In a printed prosthetic finger, two pivots 33 mm apart are forced apart or together with up to 281 N on one side, and the plastic cheek between them is too slim for it. This part ties the pivots together.

At the knuckle it fits round a bush of 8.47 mm outside diameter; at the middle joint, round a steel sleeve of 3.97 mm. It lies flat against the inside of the cheek, which is 1.9 mm thick, and may take up to 1 mm of that. A moving link passes close beside it. Round the knuckle it has 16 mm of width, and round the middle joint 9 mm, beyond which a stop moves. Four fingers a hand make 200 a year.

A thin strip of strong steel takes the least from the cheek, so the plate is laser-cut from 0.6 mm spring stainless 301 and needs no bending.

The strip is 4 mm wide: 281 / (4 × 0.6) = 117 MPa. The eye at the middle joint has a 3 mm radius round a 4 mm hole, so 1 mm of metal stands on each side. That is the weakest section, at 281 / (2 × 1 × 0.6) = 234 MPa, which hard-rolled 301 bears easily. The knuckle's eye has a 5.7 mm radius round an 8.5 mm hole, and 161 MPa. Both eyes stay inside their room, and 3 mm fillets lead the force from strip to eye.

When the pivots are forced together, the bare strip would buckle far below 281 N: its second moment of area is 4 × 0.6³ / 12 = 0.072 mm⁴, and π² × 190 000 × 0.072 / 33² = 124 N. So it must be bonded to the cheek with epoxy along its whole length. At 281 N only a loose stretch of 33 × √(124 / 281) = 22 mm or more would then buckle.

The distance between the holes matters most, since any error strains the plastic. Both are cut small, then drilled and reamed in one jig that sets the 33 mm.

CAD program (FreeCAD, mm):

```python
"""Side plate. It ties a finger's two pivots together on the link's side, as the lever does on the other. It is bonded into the cheek with epoxy, round the cheek's bush."""

import math

import FreeCAD as App
import Part
from FreeCAD import Vector

PIVOT_D = 4
INNER_L = {"finger": 33, "thumb": 28}
CHEEK_BUSH_D = 8.5
SIDE_PLATE_T = 0.6
SIDE_PLATE_W = 4
SIDE_PLATE_EYES = (5.7, 3)
SIDE_PLATE_BLEND = 3


def side_plate_outline(more=0.0):
    length = INNER_L["finger"]
    half_w = SIDE_PLATE_W / 2 + more
    blend = SIDE_PLATE_BLEND - more
    curves = []
    ends = []
    for x, eye_radius, inward in zip((0, length), SIDE_PLATE_EYES, (1, -1)):
        radius = eye_radius + more
        eye = Vector(x, 0, 0)
        reach = math.sqrt((radius + blend) ** 2 - (half_w + blend) ** 2)
        blends = []
        for side in (inward, -inward):
            # The blend touches the eye and the straight side
            centre = Vector(x + inward * reach, side * (half_w + blend), 0)
            on_eye = eye + (centre - eye) * (radius / (radius + blend))
            on_side = Vector(centre.x, side * half_w, 0)
            direction = on_eye + on_side - centre * 2
            middle = centre + direction * (blend / direction.Length)
            blends.append((on_side, middle, on_eye))
        (side_a, middle_a, eye_a), (side_b, middle_b, eye_b) = blends
        tip = Vector(x - inward * radius, 0, 0)
        if ends:
            curves.append(Part.LineSegment(ends[-1], side_a))
        curves.append(Part.Arc(side_a, middle_a, eye_a))
        curves.append(Part.Arc(eye_a, tip, eye_b))
        curves.append(Part.Arc(eye_b, middle_b, side_b))
        ends += [side_a, side_b]
    curves.append(Part.LineSegment(ends[-1], ends[0]))
    return Part.Face(Part.Wire([curve.toShape() for curve in curves]))


part = side_plate_outline().extrude(Vector(0, 0, SIDE_PLATE_T))
for x, diameter in ((0, CHEEK_BUSH_D), (INNER_L["finger"], PIVOT_D)):
    part = part.cut(Part.makeCylinder(diameter / 2, SIDE_PLATE_T + 2, Vector(x, 0, -1)))

result = part
Part.show(result)
```
